A toy animal's curved tail is made in two halves that meet on the plane of the curve, y = 0. This is the half on +y.

- Outline, shared with the other half: round sections on an arc of 58 mm radius, 26 mm across at the root, tapering to 5.5 at 64 degrees.
- The other half has two 2 mm sockets on the arc, at 14 and 58 degrees, at least 2 deep.
- A lid closes the root. Its spigot is 21.7 across and 1.5 high; its boss is 9.6 across and rises 8.05 from the seat, which lies 1.5 below the root. The boss holds a 7 mm ball magnet, to be stopped 8.4 above the seat.
- A 3.5 mm lace passes straight through at 25.5 degrees, in the plane y = 0 and square to the arc. The hollows on either side must stay dry in the wash.
- 110 N presses, 850 mm drops.
- 10,000 a year.

Since the lace hole lies in the joint plane, each half needs only an open half-round groove for it, and no separate tube. The half draws straight off its mould. I use ABS, so that the two halves can be welded.

The wall is 2 mm, and the hollow ends at 55 degrees, leaving the thin tip solid. Two cross walls, 1.2 mm thick and 5.2 apart, flank the lace hole and shut off the hollows. Another 1.2 mm wall near the root stops the magnet. The root is bored 22 mm for the lid's spigot.

Two pins, 1.9 mm thick and 1.6 long, enter the other half's sockets. The one at 58 degrees stands on the solid tip; the one at 14 degrees stands over the hollow and gets its own post.

Weld ridges 0.3 mm high follow both edges, cross both walls beside the lace hole and close round the tip, so each hollow is sealed all round.

The part in CadQuery (millimetres):

```python
"""Tail left."""

import math
import cadquery as cq

SIDE = 30.0                                   # the cut for the lace hole runs twice this far each way
EDGE_R = 1.5
BORE = 4.8                                    # stringing bore
DRAFT = 0.6                                   # degrees, on the inner walls and the pin's post
LIMB_WALL = 2.0                               # the tail's outer wall
PLAY, LEAD_IN = 0.15, 0.3                     # on each side, between the pieces of one module
SPIGOT_H = 1.5
DIRECTOR_W = 0.6
DIRECTOR_H = 0.3
SMALL_BALL = 7.0                              # the ball magnet in the lid's boss
FLAT_SKIN = 1.0
BALL_PLAY = 0.4                               # lets a ball turn its poles to any neighbour
SMALL_POCKET = SMALL_BALL + BALL_PLAY
EAR_ROOT = 26.0
TAIL_ROOT, TAIL_TIP, TAIL_ARC, TAIL_SWEEP = EAR_ROOT, 5.5, 58.0, 64
TAIL_BORE_AT = 25.5                           # degrees along the arc
TAIL_STATIONS = 7
TAIL_HOLLOW, TAIL_WELD_TO = (1, 55), 61       # degrees along the arc
TAIL_PINS_AT = (14, 58)
BULKHEAD_T, BORE_WALL_PITCH = 1.2, 6.4        # the ball's stop and the two walls of the bore
PIN_D, PIN_L, PIN_POST = 1.9, 1.6, 2.6
OVER_SPIGOT = EDGE_R + SPIGOT_H + PLAY


def tail_station(angle):
    """The tail's cross-section so many degrees along its arc."""
    c, s = math.cos(math.radians(angle)), math.sin(math.radians(angle))
    return cq.Plane((TAIL_ARC * (1 - c), 0.0, EDGE_R + TAIL_ARC * s), (c, 0.0, -s), (s, 0.0, c))


def tail_radius(angle):
    return (TAIL_ROOT + (TAIL_TIP - TAIL_ROOT) * angle / TAIL_SWEEP) / 2


def tail_across(angle):
    """The plane along the tail's arc and square to its cross-section."""
    station = tail_station(angle)
    return cq.Plane(station.origin, station.zDir, station.xDir * -1)


TAIL_BORE = tail_across(TAIL_BORE_AT)
TAIL_PINS = [tail_station(angle).origin for angle in TAIL_PINS_AT]


def director(x, y, height):
    """The section of an energy director that stands on (x, y)."""
    return (x - DIRECTOR_W / 2, y), (x + DIRECTOR_W / 2, y), (x, y + height)


def along_tail(start, end):
    return [start + (end - start) * n / (TAIL_STATIONS - 1) for n in range(TAIL_STATIONS)]


def horn(inset=0.0):
    """The tail above its lid; with an inset, the room inside it."""
    start, end = TAIL_HOLLOW if inset else (0, TAIL_SWEEP)
    sections = [
        cq.Workplane(tail_station(angle)).circle(tail_radius(angle) - inset).val()
        for angle in along_tail(start, end)
    ]
    body = cq.Workplane(obj=cq.Solid.makeLoft(sections))
    return body.faces(">Z").edges().fillet(tail_radius(end) - inset - PLAY)


def tail_bore():
    return cq.Workplane(TAIL_BORE).circle(BORE / 2).extrude(2 * SIDE, both=True)


def tail_half(boss_d):
    """The half toward +y, with the socket for the lid, the ball's stop, the two walls of its bore, and a boss for the pin near the root."""
    socket = cq.Workplane("XY").circle(TAIL_ROOT / 2 - LIMB_WALL).extrude(OVER_SPIGOT)
    stop = (
        cq.Workplane(cq.Plane((0.0, 0.0, FLAT_SKIN + SMALL_POCKET + BULKHEAD_T / 2), (1.0, 0.0, 0.0), (0.0, 1.0, 0.0)))
        .rect(TAIL_ROOT, BULKHEAD_T)
        .extrude(TAIL_ROOT / 2, taper=-DRAFT)
    )
    bore_walls = (
        cq.Workplane(cq.Plane(TAIL_BORE.origin, TAIL_BORE.zDir, cq.Vector(0, 1, 0)))
        .rarray(TAIL_ROOT, BORE_WALL_PITCH, 1, 2)
        .rect(TAIL_ROOT, BULKHEAD_T)
        .extrude(TAIL_ROOT / 2, taper=-DRAFT)
    )
    boss = (
        cq.Workplane(cq.Plane(TAIL_PINS[0], cq.Vector(1, 0, 0), cq.Vector(0, 1, 0)))
        .circle(boss_d / 2)
        .extrude(TAIL_ROOT / 2, taper=-DRAFT)
    )
    room = horn(LIMB_WALL).union(socket).cut(stop).cut(bore_walls).cut(boss)
    return (
        horn()
        .cut(room)
        .cut(tail_bore())
        .intersect(cq.Workplane("ZX").rect(4 * SIDE, 4 * SIDE).extrude(2 * SIDE))
    )


directors = cq.Workplane("XY")
for side in (-1, 1):
    sections = []
    for angle in along_tail(0, TAIL_WELD_TO):
        station = tail_station(angle)
        points = director(side * (tail_radius(angle) - LIMB_WALL / 2), 0, -DIRECTOR_H)
        sections.append(cq.Wire.makePolygon([station.toWorldCoords(p) for p in points], close=True))
    directors = directors.union(cq.Workplane(obj=cq.Solid.makeLoft(sections)))
# Across both walls of the bore and the tip, so that the weld shuts each hollow all round.
for angle, along in ((TAIL_BORE_AT, -BORE_WALL_PITCH / 2), (TAIL_BORE_AT, BORE_WALL_PITCH / 2), (TAIL_WELD_TO, -DIRECTOR_W)):
    directors = directors.union(
        cq.Workplane(tail_across(angle))
        .polyline(director(along, 0, -DIRECTOR_H))
        .close()
        .extrude(tail_radius(angle + math.degrees(along / TAIL_ARC)) - LIMB_WALL / 2, both=True)
    )
directors = directors.cut(tail_bore())

half = tail_half(PIN_POST)
for origin in TAIL_PINS:
    half = half.union(cq.Workplane("XZ", origin=origin).circle(PIN_D / 2).extrude(PIN_L))
half = half.edges("<Y").chamfer(LEAD_IN).union(directors)

result = half
```
